Two side-by-side LC ports in a fibre adapter must close by themselves when their plugs leave, against dust and laser light. One part does this for both ports, and 500,000 are needed a year. Sizes in mm from the optical plane (y, front negative), centreline (x) and underside (z).

- Ports: 4.70 square, centred at x ±3.125, z 3.32. Cover at least 80% of each.
- Support: a web 1.4 wide on x 0, its front at y -13.05. A nose stands 0.46 (top) to 0.52 (bottom) ahead of it, and the gap is open from z 1.49 to 5.17.
- Plugs enter from y -14.6 and push the closure aside, adding less than 1 N, 500 times. The ferrule, on the port's axis ahead of the plug's body, must not touch it.
- Sleeve tubes end at y -4.04; keep clear of them when open.
- Indoors, -25 to 70 °C.

Only 1.55 mm separates the ports, so hinges, pins and springs are out. One leaf of 0.05 stainless spring steel 301 does the work, blanked from coil and wound to shape.

Its fold, 1.5 wide, wraps the front of the web. It is notched to 3.6 high to fit the gap, while the flaps are 4.4 high. Each flap curves out at a radius of 6.3 through 62 degrees, then runs straight to the outer wall. That covers about 92% of the port.

A plug's inner corner touches the curve near its root, where the flap stands well ahead of the part facing the ferrule, and unrolls it onto the web. Flat, the tip ends about 0.2 short of the tube.

I form the flaps 10 degrees tighter than they sit, so the tips press on the wall. Flattening from that radius of 5.4 strains the steel 0.025 / 5.4 = 0.46%, and takes about 0.15 N before friction.

The model, in CadQuery:

```python
"""Shutter. One leaf: a fold round the web, and two flaps that curve out across the ports."""

from math import cos, radians, sin
import cadquery as cq

LENGTH = 29.2
END = LENGTH / 2
PLAY = 0.03
PITCH = 6.25
PORT = 4.7
AXIS_Z = 3.32
NOSE_L = 1.1
LEAF_T, LEAF_LEG = 0.05, 0.3  # extra-hard foil
FOLD_W, FOLD_H, FOLD_R, FOLD_NOTCH_R = 1.5, 3.6, 0.5, 0.2
FLAP_H, FLAP_TIP_H, FLAP_CORNER = 4.4, 4.2, 0.6
FLAP_R, FLAP_ANGLE = 6.3, 62  # springs back from flat, and lies open short of the sleeve tube
FOLD_Y = NOSE_L + PLAY - END
CURVE_Y = FOLD_Y + LEAF_T + FOLD_R + LEAF_LEG


def on_curve(angle, depth=0):
    """The point of the right flap, this deep under its face, where it has turned out by this angle."""
    r = FLAP_R + depth
    return FOLD_W / 2 + FLAP_R - r * cos(radians(angle)), CURVE_Y + r * sin(radians(angle))


FLAP_L = ((PITCH + PORT) / 2 - PLAY - on_curve(FLAP_ANGLE)[0]) / sin(radians(FLAP_ANGLE))  # the tip rests on the outer wall

slant = radians(FLAP_ANGLE)
flap_plane = cq.Plane(
    origin=(*on_curve(FLAP_ANGLE), AXIS_Z),
    xDir=(sin(slant), cos(slant), 0),
    normal=(cos(slant), -sin(slant), 0),
)
crown = FOLD_W / 2 - LEAF_T - FOLD_R
leg_y = CURVE_Y - LEAF_LEG

shutter = (
    cq.Workplane("XY", origin=(0, 0, AXIS_Z))
    .moveTo(0, FOLD_Y)
    .lineTo(crown, FOLD_Y)
    .tangentArcPoint((FOLD_W / 2, leg_y), relative=False)
    .lineTo(*on_curve(0))
    .threePointArc(on_curve(FLAP_ANGLE / 2), on_curve(FLAP_ANGLE))
    .lineTo(*on_curve(FLAP_ANGLE, LEAF_T))
    .threePointArc(on_curve(FLAP_ANGLE / 2, LEAF_T), on_curve(0, LEAF_T))
    .lineTo(FOLD_W / 2 - LEAF_T, leg_y)
    .tangentArcPoint((crown, FOLD_Y + LEAF_T), relative=False)
    .lineTo(0, FOLD_Y + LEAF_T)
    .close()
    .extrude(FLAP_H / 2, both=True)
)

flap_outline = (
    cq.Sketch()
    .polygon([
        (0, -FLAP_H / 2),
        (FLAP_L, -FLAP_TIP_H / 2),
        (FLAP_L, FLAP_TIP_H / 2),
        (0, FLAP_H / 2),
        (0, -FLAP_H / 2),
    ])
    .vertices(">X")
    .fillet(FLAP_CORNER)
)
flap = cq.Workplane(flap_plane).placeSketch(flap_outline).extrude(-LEAF_T)

# the fold is notched above and below
notches = (
    cq.Workplane("YZ", origin=(0, FOLD_Y, AXIS_Z))
    .rarray(1, 2 * FOLD_H, 1, 2)
    .rect(2 * (LEAF_T + FOLD_R), FOLD_H)
    .extrude(FOLD_W)
    .edges("|X")
    .fillet(FOLD_NOTCH_R)
)

result = shutter.union(flap).cut(notches).mirror("YZ", union=True)
```
